Design the plate to which a robot's tools are bolted. It turns with the last reducer.

Reducer side, taken as zero: a Ø96 output whose last 3 mm serve as a pilot, six M8 screws arriving from behind on Ø78 and reaching 12 mm past the output face, and one Ø8 dowel on the same circle, midway between two of them and standing 8 mm out of that face. The reducer's fixed Ø120 case ends 7 mm behind the output face.

Tool side, 42 mm in front: ISO 9409-1-100-6-M8, which means six M8 on Ø100, a Ø63 H7 recess, a Ø125 h8 rim and a Ø8 H7 dowel hole.

The load is 60 kg, centred up to 150 mm ahead and 100 mm aside, with 525 N m peak twist. Tools are changed often, in a dusty cell. A Ø4 gauge pin must find the zero position from the side. 400 a year.

Tools will be bolted on and off for years, so the threads should be in steel. C45 is turned for all the round fits, then drilled and blackened.

The body is Ø120, like the reducer behind it, and widens to the standard Ø125 over the last 12 mm. A 3 mm deep Ø96 recess centres it on the output. The skirt round that recess stays 4 mm clear of the fixed case.

Six M8 threads on Ø78 take the screws from behind. At 525 N m each must hold 525 / (6 × 0.039 m) = 2.2 kN by friction. The tool threads on Ø100 are turned 30° from them, so the two sets of holes pass between each other.

The reducer's dowel enters a radial slot: the recess centres, and the dowel only clocks. A Ø24 centre bore removes weight. The Ø4 reamed hole for the gauge is in the side.

The model, in CadQuery:

```python
"""Tool flange."""

import math
import cadquery as cq

FLANGE_REACH = 168  # from the axis about which the wrist bends to the tool face
TIGHT = 0.02  # added to the width of a dowel's slot
DRILL_POINT = 140
PITCH = {4: 0.7, 5: 0.8, 6: 1, 8: 1.25, 10: 1.5, 12: 1.75, 16: 2, 20: 2.5}
TAP_DRILL = {4: 3.3, 5: 4.2, 6: 5, 8: 6.8, 10: 8.5, 12: 10.2, 16: 14, 20: 17.5}
DOWEL = 8


def turn(profile):
    """Revolves corners (radius, height) about z."""
    return cq.Workplane("XZ").polyline(profile).close().revolve(360, (0, 0, 0), (0, 1, 0))


def drill(diameter, depth, point=DRILL_POINT):
    """A drilled hole with its drill point, down from the origin."""
    r = diameter / 2
    tip = depth + r / math.tan(math.radians(point / 2))
    return turn([(0, 0), (r, 0), (r, -depth), (0, -tip)]).val()


def tapped(size, depth):
    """A tapped hole with its thread and drill point, down from the origin."""
    r, bottom = TAP_DRILL[size] / 2, depth + 3 * PITCH[size]
    tip = bottom + r / math.tan(math.radians(DRILL_POINT / 2))
    return turn([(0, 0), (size / 2, 0), (size / 2, -depth), (r, -depth), (r, -bottom), (0, -tip)]).val()


WRIST_REDUCER_BODY, WRIST_REDUCER_LENGTH, WRIST_REDUCER_CARRIER = 120, 44, 96
CARRIER_BOLTS = 78
PILOT = 3
WRIST_NOSE = 82

FLANGE_THICKNESS = FLANGE_REACH - WRIST_NOSE - WRIST_REDUCER_LENGTH
TOOL_BOLTS, TOOL_RECESS, TOOL_RIM = 100, (63, 6), (125, FLANGE_THICKNESS - 12)

body, rim = WRIST_REDUCER_BODY / 2, TOOL_RIM[0] / 2
carrier, recess = WRIST_REDUCER_CARRIER / 2, TOOL_RECESS[0] / 2
recess_floor = FLANGE_THICKNESS - TOOL_RECESS[1]

flange = turn([
    # outside
    (body - 0.8, -PILOT),
    (body, -PILOT + 0.8),
    (body, TOOL_RIM[1]),
    (rim - 0.8, TOOL_RIM[1]),
    (rim, TOOL_RIM[1] + 1.6),
    (rim, FLANGE_THICKNESS - 0.8),
    (rim - 0.8, FLANGE_THICKNESS),
    # bore
    (recess + 0.5, FLANGE_THICKNESS),
    (recess, FLANGE_THICKNESS - 0.5),
    (recess, recess_floor),
    (12, recess_floor),
    (12, 0),
    (carrier, 0),
    (carrier, -PILOT + 0.5),
    (carrier + 0.5, -PILOT),
])

tool_face = cq.Workplane("XY", origin=(0, 0, FLANGE_THICKNESS))
carrier_face = cq.Workplane(cq.Plane(origin=(0, 0, 0), xDir=(1, 0, 0), normal=(0, 0, -1)))

tool_holes = tool_face.polarArray(TOOL_BOLTS / 2, 0, 360, 6).eachpoint(tapped(8, 18), True)
dowel_hole = tool_face.pushPoints([(0, TOOL_BOLTS / 2)]).eachpoint(drill(DOWEL, 11), True)  # H7
carrier_holes = carrier_face.polarArray(CARRIER_BOLTS / 2, 30, 360, 6).eachpoint(tapped(8, 16), True)

# What a pilot or a first dowel centres, a dowel in a slot only clocks. The slot lies along x, which points to that centre
carrier_dowel = (
    cq.Workplane("XY")
    .box(DOWEL + 3, DOWEL + TIGHT, 10, centered=(True, True, False))
    .edges("|Z")
    .fillet(DOWEL / 2 - 0.1)
    .translate((-CARRIER_BOLTS / 2, 0, 0))
)

# Each joint has one in both its links. The pins of the mastering gauge enter the pair only when the joint stands at zero
zero_hole = (
    cq.Workplane("ZX", origin=(0, body + 0.5, 7))
    .pushPoints([(0, 0)])
    .eachpoint(drill(4, 7, point=118), True)
)

result = (
    flange
    .cut(tool_holes)
    .cut(dowel_hole)
    .cut(carrier_holes)
    .cut(carrier_dowel)
    .cut(zero_hole)
)
```
